This is the lowest piece of a humanoid robot's trunk. It holds the waist's pitch drive and carries everything above. Datum: the pitch axis at the robot's middle; x left, y back, z up.

- Pitch drive: 80 mm diameter, lying across, case face at x −31, the body running left from it. Pilot 65 mm, eight M3 on 73 mm. On the same circle, straight behind the axis, a 4 mm dowel stands 4 mm out of the case face. A bracket swings to the right of x −39.
- Two chest plates stand on end at y −90 and y −10 and are screwed on from outside, M4, at x ±48 and ±68, z 52.
- Battery of 156 × 76 × 98 mm and 2.2 kg, centred at y −50, its underside at z 56. M4 threads at x ±58, 24 mm ahead of and behind its centre.
- Attitude sensor near the middle, behind the battery, with M3 screws 32 mm apart. It needs a stiff seat.
- Peak moments: 180 N m in pitch, 110 N m sideways.
- 50 a year.

The drive's mounting face stands upright on one side and the load lies flat above it. One milled piece of 7075-T6 joins the two without a bolted corner: an upright ring and a deck.

The upright is 12 mm thick. Seven of these form the ring with the pilot bore and the sunk screws. The other five stay as a saddle round the drive's case. It spreads toward the deck to 102 mm wide.

The deck is 8 mm thick and 150 × 80 mm, so its front and back edges meet the chest plates and take their M4 threads. A tongue runs back over the upright and carries the attitude sensor, close to the drive and on stiff metal. The battery is held from below through four plain holes.

A window of 56 × 52 mm under the battery saves weight. How the pitch moment loads the 14 mm strips ahead of and behind it is still to be tested.

The model, in build123d:

```python
"""Torso base."""

import math
from collections import namedtuple
from dataclasses import dataclass
from build123d import *

CHEST_Y = -50
SHOULDER_Z = 194
NECK_Z = 241
SLIP = 0.02
LEAD = 0.3
Thread = namedtuple("Thread", "pitch head key clear sink")
METRIC = {2: Thread(0.4, 3.8, 1.5, 2.4, 4.2), 2.5: Thread(0.45, 4.5, 2, 2.9, 5), 3: Thread(0.5, 5.5, 2.5, 3.4, 6),
          4: Thread(0.7, 7, 3, 4.5, 7.5), 5: Thread(0.8, 8.5, 4, 5.5, 9), 6: Thread(1, 10, 5, 6.6, 11), 8: Thread(1.25, 13, 6, 9, 14)}
LENGTHS = (4, 5, 6, 8, 10, 12, 14, 16, 20, 25, 30, 35, 40)


def polar(radius, degrees):
    return radius * math.cos(math.radians(degrees)), radius * math.sin(math.radians(degrees))


def longest(room):
    return max(length for length in LENGTHS if length <= room)


@dataclass(eq=False)
class Module:
    """One size of joint module. z runs from the output face to the rear cover; the outer socket looks along +x."""
    size: str
    d: float  # over the gear
    body_d: float  # over the motor housing
    ring_t: float  # the link that carries the case
    plate_t: float  # the link on the output
    case: tuple  # pilot, bolt circle, thread, screws between gear and housing
    output: tuple  # pilot, bolt circle, thread
    dowels: tuple  # in the case and in the output: diameter, length, how far it stands out
    gear: tuple  # frame size, pitch diameter, width of the teeth, length of the cup, how deep its boss lies in the output bearing
    race: tuple  # crossed rollers: diameter, width
    motor: tuple  # stator diameter, stack, air gap diameter, rotor bore, end winding
    bearings: tuple  # of the motor shaft, and of the cable tube inside it
    brake: tuple  # N m, diameter, length
    torque: tuple  # rated and peak at the output, rated at the motor, N m
    grams: tuple  # gear unit, motor, brake; estimates
    wall: float  # from the end of the cup to the front bearing; only the smallest cam has no room for the seal's boss
    rear: str = None  # the size whose output flange, board and cover it shares
    ratio: int = 100

    def __post_init__(self):
        self.large, self.rear = self.d >= 80, self.rear or self.size
        (self.shaft_d, self.bearing_d, self.bearing_w), (self.tube_d, self.guide_d, _) = (THIN_BEARINGS[name] for name in self.bearings)
        self.seal_d, self.seal_w = SEALS[self.shaft_d]
        self.stator_d, self.stack = self.motor[:2]
        self.flange_d, self.hub_d, self.spigot_d = self.race[0] - 1, self.tube_d + 6, round(self.gear[1]) + 3
        self.z_case = self.ring_t + 1
        self.z_cup = self.z_case + self.race[1]
        self.z_boss, self.boss_d = self.z_cup - self.gear[4], round(0.62 * self.gear[1])
        self.z_teeth = self.z_boss + self.gear[3]
        self.z_spline, self.z_pilot, self.z_housing = self.z_teeth - self.gear[2], self.z_teeth + 0.4, self.z_teeth + 1.5
        self.z_front = self.z_teeth + self.wall  # front bearing
        self.z_seal = self.z_front - 0.6 - self.seal_w
        self.z_cam = self.z_spline - 2.5, self.z_seal - 0.4  # the cam's seat, up to its shoulder
        self.z_stack = self.z_front + self.bearing_w + 0.5
        self.z_rear = self.z_stack + self.stack + 1  # rear bearing
        self.z_shield = self.z_rear + self.motor[4] + 1
        self.z_brake = max(self.z_shield + 0.5, self.z_rear + self.bearing_w + 1)
        self.z_magnet = self.z_brake + self.brake[2] + 0.5  # end of the motor shaft
        self.z_guide = self.z_magnet - 1 - self.bearing_w  # the cable tube's bearing
        self.z_track = self.z_magnet + 2  # face of both encoder rings, and end of the cable tube
        self.z_board = self.z_track + 2
        self.z_cover = self.z_board + BOARD_T
        self.cover_room, self.boss, self.opening, self.window = (11, 4.2, 40, 17.5) if self.large else (5.9, 3.7, 25, 15)
        self.roof = 1.4 if self.large else 1
        self.length = self.z_cover + self.cover_room + self.roof
        self.cover_thread = 2.5 if self.large else 2
        self.cover_circle = self.body_d - 2 * self.cover_thread - 0.5
        self.brake_d, self.brake_hub, self.brake_flats = self.brake[1], self.shaft_d + 3.4, self.shaft_d + 2
        self.room_d, self.board_d, self.board_bore = self.cover_circle - self.cover_thread - 2.1, self.body_d - 0.4, BOARD_BORES[self.large]
        self.outer_mouth, self.inner_mouth = self.body_d / 2 - (2.5 if self.large else 1.4), INNER_MOUTHS[self.rear]  # the two sockets
        self.branch_mouth = self.tube_d / 2 + 5  # the socket on board D that feeds a small module
        self.phase_pins = [polar(self.stator_d / 2 - 2.5, a) for a in (76, 90, 104)]
        self.brake_pins = [polar(max(self.brake_d / 2 - 1.2, self.tube_d / 2 + 11.5), a) for a in (263, 277)]


BOARD_T = 1.6
BOARD_BORES = (12, 18)
BOLTS = 8
THIN_BEARINGS = {"6700": (10, 15, 4), "6701": (12, 18, 4), "6703": (17, 23, 4), "6704": (20, 27, 4), "6705": (25, 32, 4), "6706": (30, 37, 4)}
SEALS = {17: (23, 3), 20: (26, 4), 25: (32, 4), 30: (37, 4)}  # series G by shaft: outside, width
INNER_MOUTHS = {"A": 10.5, "B": 13, "C": 16, "D": 21.5, "E": 26}  # from the axis; the lead turns into the bore ahead of its plug
F = Module("F", 80, 80, 7, 10, (65, 73, 3, 16), (30, 50, 4), ((4, 10, 4), (5, 20, 4.5)), (25, 63.5, 10, 34, 3), (62, 9),
           (66, 12, 49, 28, 3.5), ("6705", "6703"), (1.4, 55, 10), (80, 180, 1), (845, 275, 112), 2, "D", 120)
WAYS = {"+x": Vector(1, 0, 0), "-x": Vector(-1, 0, 0), "+y": Vector(0, 1, 0), "-y": Vector(0, -1, 0), "+z": Vector(0, 0, 1), "-z": Vector(0, 0, -1)}


def facing(at, z, x=None):
    return Plane(Vector(at), x_dir=WAYS[x or ("+y" if z[1] == "x" else "+x")], z_dir=WAYS[z]).location


class Seat(namedtuple("Seat", "m place dowel")):
    """Where a module sits, from its joint's centre."""

    def at(self, *centre):
        return self._replace(place=Pos(*centre) * self.place)

    @property
    def output(self):
        """The output face, with x toward its dowel."""
        return Plane(self.place.position, x_dir=WAYS[self.dowel], z_dir=Plane(self.place).z_dir).location


WAIST_PITCH = Seat(F, facing((-39, 0, 0), "+x", "+y"), "-z")
CUT = Mode.SUBTRACT


def outline(*corners):
    """A polygon through (u, v), or (u, v, radius) where the corner is round."""
    with BuildSketch() as sketch:
        with BuildLine():
            Polyline(*[c[:2] for c in corners], close=True)
        make_face()
        for u, v, radius in (c for c in corners if len(c) == 3 and c[2]):
            fillet(sketch.vertices().sort_by_distance((u, v, 0))[0], radius)
    return sketch.sketch


def rect(u0, u1, v0, v1, radius=0):
    return outline((u0, v0, radius), (u1, v0, radius), (u1, v1, radius), (u0, v1, radius))


def wrap(*circles):
    """The outline that a band takes anticlockwise round circles (u, v, radius); radius 0 is a corner, a negative one a hollow."""
    spans = []
    for (u0, v0, r0), (u1, v1, r1) in zip(circles, circles[1:] + circles[:1]):
        way = math.atan2(v1 - v0, u1 - u0) - math.asin((r1 - r0) / math.hypot(u1 - u0, v1 - v0))
        s, c = math.sin(way), math.cos(way)
        spans.append(((u0 + r0 * s, v0 - r0 * c), (u1 + r1 * s, v1 - r1 * c), (c, s)))
    with BuildSketch() as sketch:
        with BuildLine():
            for (start, end, way), (onward, _, _) in zip(spans, spans[1:] + spans[:1]):
                Line(start, end)
                if math.dist(end, onward) > 1e-6:
                    TangentArc(end, onward, tangent=way)
        make_face()
    return sketch.sketch


def prism(axis, start, end, sketch):
    """A sketch in (y, z), (x, z) or (x, y), drawn out along x, y or z."""
    plane = {"x": Plane.YZ.offset(start), "y": Plane.XZ.offset(-start), "z": Plane.XY.offset(start)}[axis]
    return Solid.extrude(plane * sketch.face(), WAYS["+" + axis] * (end - start))


def slab(axis, start, end, *sketches, mode=Mode.ADD):
    for sketch in sketches:
        add(prism(axis, start, end, sketch), mode=mode)


def peg(place, d, z0, z1):
    return place * Solid.make_cylinder(d / 2, z1 - z0, Plane.XY.offset(z0))


Screw = namedtuple("Screw", "place d length grip sunk")


def screws(points, out, d, length, grip, sunk=0):
    return [Screw(facing(p, out), d, length, grip, sunk) for p in points]


def moved(place, group):
    return [s._replace(place=place * s.place) for s in group]


def bolt_circle(circle, count, z, out, *screw, first=0.5):
    return screws([(*polar(circle / 2, 360 * (k + first) / count), z) for k in range(count)], out, *screw)


def clearance_holes(group, wider=0):
    add([peg(s.place, METRIC[s.d].clear + wider, -s.grip, 0) for s in group], mode=CUT)
    if group[0].sunk:
        add([peg(s.place, METRIC[s.d].sink + wider, 0, s.sunk) for s in group], mode=CUT)


def tapped_holes(group):
    """Drilled four pitches past the screw's tip."""
    add([peg(s.place, s.d, -s.length - 4 * METRIC[s.d].pitch, -s.grip) for s in group], mode=CUT)


def case_screws(seat):
    m = seat.m
    _, circle, d, _ = m.case
    grip = m.ring_t - d
    return moved(seat.place, bolt_circle(circle, BOLTS, 1 + d, "-z", d, longest(grip + 2.4 * d), grip, d))


def pilot_bore(place, d, depth):
    """An H7 bore with its lead-in, from z = 0 down."""
    add([peg(place, d, -depth, 0), place * Solid.make_cone(d / 2, d / 2 + LEAD, LEAD, Plane.XY.offset(-LEAD))], mode=CUT)


def case_dowel(m):
    return Pos(m.case[1] / 2, 0)


def case_seat(seat, lead=True):
    """Room for the module, the bore for its pilot, its dowel and its sunk screws. Where no tool reaches the mouth, the pilot's own chamfer leads it in."""
    m = seat.m
    add(peg(seat.place, m.d + 0.6, m.z_case, m.length + 1), mode=CUT)
    if lead:
        pilot_bore(seat.place * Pos(0, 0, m.z_case), m.case[0], m.z_case)
    else:
        add(peg(seat.place, m.case[0], 0, m.z_case), mode=CUT)
    add(peg(seat.place * case_dowel(m), m.dowels[0][0] + SLIP, 1, m.z_case), mode=CUT)
    clearance_holes(case_screws(seat))


FRAME_HALF, FRAME_T, DECK_Z = 40, 4, (48, 56)  # the two chest plates stand either side of the shoulder axis
FRAME_OUT = FRAME_HALF + FRAME_T
FRAME_HOLES = ((48, 52), (68, 52), (106.5, SHOULDER_Z - 23), (106.5, SHOULDER_Z + 23), (20, NECK_Z - 5))
FRAME_SCREWS = [screws([(side * x, CHEST_Y + way * FRAME_OUT, z) for x, z in FRAME_HOLES for side in (1, -1)], out, 4, 12, FRAME_T) for way, out in ((-1, "-y"), (1, "+y"))]
BATTERY_SCREWS = screws([(x, CHEST_Y + y, DECK_Z[0]) for x in (-58, 58) for y in (-24, 24)], "-z", 4, 14, 8)
IMU_AT = (0, 20, DECK_Z[1])
IMU_SCREWS = screws([(x, IMU_AT[1], IMU_AT[2] + 2) for x in (-16, 16)], "+z", 3, 8, 2)

x, (z0, z1) = WAIST_PITCH.place.position.X + 1, DECK_Z
y0, y1 = CHEST_Y - FRAME_HALF, CHEST_Y + FRAME_HALF
with BuildPart() as base:
    slab("x", x, x + 12, wrap((0, 0, 43), (40, z0, 0), (-62, z0, 0), (-62, z0 - 22, 0)))
    slab("z", z0, z1, outline((-75, y0), (75, y0), (75, y1), (24, y1, 6.5), (24, 40, 6), (x, 40), (x, y1, 3.4), (-75, y1)))
    case_seat(WAIST_PITCH)
    slab("z", z0, z1, rect(-14, 42, y0 + 14, y1 - 14, 10.5), mode=CUT)
    clearance_holes(BATTERY_SCREWS)
    tapped_holes(sum(FRAME_SCREWS, IMU_SCREWS))

result = base.part
```
